- Closes the rear of a microscope objective, backs its spring and ends the travel of its sliding lens barrel.
- Datum: the mount barrel's rear end face; "ahead" is towards the specimen.
- Mount barrel: female thread 17.5 x 0.5 mm, from the datum to 4.2 mm ahead.
- Room behind the datum: 1.6 mm long, 19 mm diameter.
- Spring: 15.8 mm outside, 14.2 mm inside, rear end 3.84 mm ahead; pushes with 2.0 to 2.8 N and needs centring.
- Lens barrel: rear end is a flat ring, 12 to 12.9 mm diameter, 9.64 mm ahead at rest. It must stop after 2 mm, against up to 100 N.
- Light: the beam spreads as if from a 4.5 mm circle 38.9 mm ahead, by 0.061 mm per mm on each side. Stray light should be caught.
- Must unscrew for service from the rear.
- Yearly need: 20,000.

This piece faces the light path, so I turn it from 6061 aluminium and anodise it black. The loads allow aluminium: 100 N on the 12 to 12.9 mm contact ring is 100 / 17.6 = 5.7 MPa.

A 13.6 mm spigot, 3.8 mm long, does two jobs. It centres the spring with 0.3 mm of room all round, and its end stands 7.64 mm ahead of the datum, where it stops the lens barrel after 2 mm. The spring bears on the shoulder at the spigot's root.

The bore is 12 mm, narrowing to 9.5 mm over the last 1.6 mm. The beam is about 9.4 mm wide at the rear face, so the ledge just clears it and blocks only stray light.

A rim of 18.5 mm, 1.1 mm thick, tightens against the mount barrel. Two slots, 1.5 mm wide and 0.8 mm deep, take a lens spanner.

The model, in build123d:

```python
"""Rear stop. z = 0 is the spigot's front end and +z points to the rear; the mount barrel's rear end face, the brief's datum, is at z = 7.64 mm."""

import math
from build123d import *

SHOULDER_AT, BEHIND_SHOULDER = 44.74, 4.5
STROKE = 2
PITCH = 0.5
RELIEF = 1.1
RELIEF_DEPTH = 0.4
LEAD = 0.35
SPANNER_W, SPANNER_DEPTH = 1.5, 0.8  # slots for a lens spanner
RMS_D = 20.24
RMS_PITCH = 0.706
RMS_L = 3.4
FLANGE_T = 1.3
MOUNT_AT = 12.5
SLEEVE_THREAD, SLEEVE_THREAD_L = 22, 4
STOP_THREAD, STOP_THREAD_L = 17.5, 4.2
MOUNT_SHOULDER = SHOULDER_AT - MOUNT_AT
MOUNT_FLANGE, MOUNT_L = MOUNT_SHOULDER - FLANGE_T, MOUNT_SHOULDER + RMS_L
SLEEVE_AT = 2
SLEEVE_L = SHOULDER_AT - FLANGE_T - SLEEVE_AT
BACK_D, BACK_T, BACK_EDGE = 18.5, BEHIND_SHOULDER - RMS_L, 0.3
APERTURE_D, APERTURE_L, BAFFLE_D, STOP_SLOT_L = 9.5, 1.6, 12, 15.5
SPRING_AT = 35.8
SPRING_L = 8.5
SPIGOT_D, SPIGOT_L = 13.6, 3.8  # centres the spring; its end stops the inner barrel
STOP_AT = SPRING_AT + SPRING_L - SPIGOT_L
STOP_L = SHOULDER_AT + BEHIND_SHOULDER - STOP_AT
CAP_L = 9.7
CAP_FLOOR = 4.2
CAP_THREAD = 13
REGISTER_L = 1.5
BARREL_AT = 4.5
BARREL_L = STOP_AT - STROKE - BARREL_AT
RING_THREAD = 12
RING_THREAD_L = 4.5
RING_L = 3.5
GUIDE_THREAD = 2
GUIDE_PITCH = 0.4
SHANK_L = 1.7


def thread(male, d, z0, z1, pitch=PITCH):
    return {"male": male, "d": d, "pitch": pitch, "from": [0, 0, z0], "to": [0, 0, z1]}


THREADS = {"rms": thread(True, RMS_D, MOUNT_SHOULDER + RELIEF, MOUNT_L, RMS_PITCH),
           "mount outside": thread(True, SLEEVE_THREAD, MOUNT_FLANGE - RELIEF - SLEEVE_THREAD_L, MOUNT_FLANGE - RELIEF),
           "mount rear": thread(False, STOP_THREAD, MOUNT_L - STOP_THREAD_L, MOUNT_L),
           "sleeve": thread(False, SLEEVE_THREAD, SLEEVE_L - RELIEF - SLEEVE_THREAD_L, SLEEVE_L),
           "stop": thread(True, STOP_THREAD, SPIGOT_L, STOP_L - BACK_T - RELIEF),
           "cap": thread(False, CAP_THREAD, CAP_FLOOR + RELIEF, CAP_L - REGISTER_L - PITCH),
           "barrel front": thread(True, CAP_THREAD, 0, CAP_L - BARREL_AT - REGISTER_L - RELIEF),
           "barrel rear": thread(False, RING_THREAD, BARREL_L - RING_THREAD_L, BARREL_L),
           "ring": thread(True, RING_THREAD, 0, RING_L),
           "guide screw": thread(True, GUIDE_THREAD, -SHANK_L, -GUIDE_PITCH, GUIDE_PITCH)}


def span(name):
    return THREADS[name]["from"][2], THREADS[name]["to"][2]


def rod(d, z0, z1, mode=Mode.ADD):
    with Locations((0, 0, (z0 + z1) / 2)):
        Cylinder(d / 2, z1 - z0, mode=mode)


def bore(d, z0, z1):
    rod(d, z0, z1, Mode.SUBTRACT)


def rims(piece, *places):
    """The round edges at these (diameter, z) places."""
    return [e for e in piece.edges().filter_by(GeomType.CIRCLE)
            if any(math.dist((2 * e.radius, e.arc_center.Z), place) < 0.001 for place in places)]


with BuildPart() as p:
    rod(SPIGOT_D, 0, SPIGOT_L)
    rod(STOP_THREAD, *span("stop"))
    rod(STOP_THREAD - 2 * RELIEF_DEPTH, SPIGOT_L, STOP_L)
    rod(BACK_D, STOP_L - BACK_T, STOP_L)
    bore(BAFFLE_D, 0, STOP_L - APERTURE_L)
    bore(APERTURE_D, 0, STOP_L)
    chamfer(rims(p, (SPIGOT_D, 0), (STOP_THREAD, SPIGOT_L)), LEAD)
    chamfer(rims(p, (BACK_D, STOP_L), (APERTURE_D, STOP_L)), BACK_EDGE)
    with BuildSketch(Plane.XY.offset(STOP_L)):
        SlotOverall(STOP_SLOT_L, SPANNER_W)
    extrude(amount=-SPANNER_DEPTH, mode=Mode.SUBTRACT)

result = p.part
```
